- Job: front block of an air cylinder at 17.2 bar. It closes the barrel, stops the piston and houses the rod's seal cartridge.
- Datum: barrel-side face B; distances run forward.
- Barrel end: 56.22 mm outside, 51.8 mm inside, 3.97 mm into the block, with a 1.78 mm O-ring inside it.
- Rod: 15.875 mm, sliding through.
- Cartridge: body 28.535 mm from 21.7 mm onward, with an O-ring; flange 34.9 mm across and 3.2 mm thick, its front at 38.1 mm. A wave spring (16.8 to 21.6 mm) pushes it forward from 21.4 mm.
- A plate covers the front at 38.1 mm and must seat on the block. Its four 5/16-24 screws reach in 12.7 mm.
- Four 5/16-24 tie rods, in line with the screws on a 46.7 mm square, end at 15.9 mm in 5.2 mm points and pull 9.4 kN each.
- Hose: 3/8-18 NPT in one side, at 14.3 mm. No taper tap available.
- Piston landing: 15.7 kN. 400 a year.

Tie rods and screws share four corners, so I keep their holes blind and separate. The rear ones have flat floors at 15.9 mm for the rods' points. The front ones are drilled 18 mm, which leaves 3 mm of steel between the two.

The block is S355 bar, milled in two set-ups. The port is bored and threaded on the lathe, since there is no taper tap.

Air from the port enters a 25 mm bore round the rod, a ring 4.6 mm wide. A wall with a 17 mm throat separates it from the cartridge's 28.575 mm seat and gives the wave spring its floor.

The flange recess is 0.15 mm deeper than the flange, so the cover plate always seats on the block. A 30 degree lead-in guides the O-ring into the seat.

The barrel's groove runs from 49 to 56.3 mm, with about 2 mm of steel between its floor and the port.

The model, in build123d:

```python
"""Head."""

import math
from build123d import *

stroke = 1 / 2 * IN
block = 2.5 * IN
corner_radius = 0.8
edge_break = 0.5
lead_in = 0.5
cap_length = 1 * IN
head_length = 1.5 * IN
drill_point = 140
tie_square = 1.84 * IN
tie_thread_d = 7.89  # class 2A major diameter, 7.73 to 7.91; the standard 2B nuts and tapped holes are drawn at the same size
tie_tap_drill = 6.9
tie_seat_depth = 5 / 8 * IN  # to the flat floor that the rod's dog point stops on
tie_tap_depth = 14.2
tie_mouth_d = 8.3
screw_tap_depth = 5 / 8 * IN
screw_drill_depth = 18
groove_depth = 5 / 32 * IN
groove_outer_d = 56.3
spigot_d = 49
groove_chamfer = 0.3
port_taper = 1 / 16  # on the diameter
port_d = 0.667 * IN  # major diameter at the face
port_minor_d = 0.589 * IN  # at the face
port_thread_depth = 1 / 2 * IN  # a fitting is hand-tight at 6.1 and wrench-tight at 10.3
port_drill = 13.5
port_drill_depth = 15.5
port_mouth_d = 17.3
passage_d = 9.5
passage_depth = 28
cap_port_z = 7 / 16 * IN
port_spacing = 2.25 * IN + stroke
airway_d = 25  # round the rod in the head
airway_depth = 17.5
throat_d = 17  # through the wall between air way and gland seat
piston_length = 1.125 * IN
gland_seat_d = 1.125 * IN
gland_seat_depth = 21 / 32 * IN
gland_flange_d = 1.375 * IN
gland_flange = 1 / 8 * IN
flange_recess_d = gland_flange_d + 0.6
flange_recess_depth = gland_flange + 0.15  # so that the retainer always seats on the head
gland_lead_length = lead_in / math.tan(math.radians(30))  # for the O-ring
head_x = cap_length + piston_length + stroke
head_port_z = cap_port_z + port_spacing - head_x
tie_places = [(sx * tie_square / 2, sy * tie_square / 2) for sx, sy in ((-1, 1), (-1, -1), (1, -1), (1, 1))]
ON_BASE = (Align.CENTER, Align.CENTER, Align.MIN)


def point_length(d):
    """Length of a drill's point."""
    return d / 2 / math.tan(math.radians(drill_point / 2))


def section(*points):
    """Half section through the axis, from (radius, z) corners."""
    with BuildSketch(Plane.XZ, mode=Mode.PRIVATE) as sketch:
        Polygon(*points, align=None)
    return sketch.sketch


def rims(part, d, z=None):
    """The round edges of diameter d, at height z if it is given."""
    edges = part.edges().filter_by(GeomType.CIRCLE).filter_by(lambda e: abs(2 * e.radius - d) < 1e-3)
    return edges if z is None else edges.filter_by(lambda e: abs(e.arc_center.Z - z) < 1e-3)


def drilled(d, depth):
    """A blind drilled hole that runs from the origin along -z."""
    with BuildPart(mode=Mode.PRIVATE) as hole:
        revolve(section((0, 0), (d / 2, 0), (d / 2, -depth), (0, -depth - point_length(d))), Axis.Z)
    return hole.part


def sink_depth(d, mouth_d, taper=0):
    """How deep a 90 degree countersink meets a hole that is d across at the face."""
    return (mouth_d - d) / (2 - taper)


def tapped(d, depth, mouth_d, taper=0):
    """A thread at its major diameter, or a bore, with a countersunk mouth, from the origin along -z."""
    sunk = sink_depth(d, mouth_d, taper)
    with BuildPart(mode=Mode.PRIVATE) as hole:
        revolve(section((0, 0), (mouth_d / 2, 0), (mouth_d / 2 - sunk, -sunk), ((d - taper * depth) / 2, -depth), (0, -depth)), Axis.Z)
    return hole.part


def port(z):
    """A taper pipe port in the +y side, with its passage toward the axis."""
    with BuildPart(mode=Mode.PRIVATE) as way:
        with Locations(Plane((0, block / 2, z), z_dir=(0, 1, 0))):
            add(tapped(port_d, port_thread_depth, port_mouth_d, port_taper))
            add(tapped(port_minor_d, port_drill_depth, port_mouth_d, port_taper))
            add(drilled(port_drill, port_drill_depth))
            add(drilled(passage_d, passage_depth))
    return way.part


def barrel_groove(face_z, way):
    """Section of the barrel's groove in the face at face_z; way is +1 or -1, into the block."""
    inner, outer, c = spigot_d / 2, groove_outer_d / 2, groove_chamfer
    corners = [(inner - c, 0), (inner, c), (inner, groove_depth), (outer, groove_depth), (outer, c), (outer + c, 0)]
    return section(*[(r, face_z + way * depth) for r, depth in corners])


def square_block(side, length):
    with BuildPart(mode=Mode.PRIVATE) as blank:
        with BuildSketch():
            RectangleRounded(side, side, corner_radius)
        extrude(amount=length)
        chamfer(blank.faces().filter_by(Plane.XY).edges(), edge_break)
    return blank.part


with BuildPart() as head:
    add(square_block(block, head_length))
    # Air way round the rod, and throat
    Hole(throat_d / 2)
    with Locations(Rot(180, 0, 0)):
        add(drilled(airway_d, airway_depth), mode=Mode.SUBTRACT)
    chamfer(rims(head, airway_d, 0), lead_in)
    # Gland seat, whose floor takes the wave spring, and the recess for the gland's flange
    with Locations((0, 0, head_length)):
        Hole(gland_seat_d / 2, gland_seat_depth)
        Hole(flange_recess_d / 2, flange_recess_depth)
    chamfer(rims(head, flange_recess_d, head_length), groove_chamfer)
    with Locations((0, 0, head_length - flange_recess_depth - gland_lead_length)):
        Cone(gland_seat_d / 2, gland_seat_d / 2 + lead_in, gland_lead_length, align=ON_BASE, mode=Mode.SUBTRACT)
    # Barrel groove and port
    revolve(barrel_groove(0, 1), Axis.Z, mode=Mode.SUBTRACT)
    add(port(head_port_z), mode=Mode.SUBTRACT)
    # Blind corner holes: flat-bottomed from behind for the tie rods, and from the front for the retainer screws
    with Locations(*tie_places):
        Cylinder(tie_tap_drill / 2, tie_seat_depth, align=ON_BASE, mode=Mode.SUBTRACT)
        with Locations(Rot(180, 0, 0)):
            add(tapped(tie_thread_d, tie_tap_depth, tie_mouth_d), mode=Mode.SUBTRACT)
        with Locations((0, 0, head_length)):
            add(drilled(tie_tap_drill, screw_drill_depth), mode=Mode.SUBTRACT)
            add(tapped(tie_thread_d, screw_tap_depth, tie_mouth_d), mode=Mode.SUBTRACT)

result = head.part
```
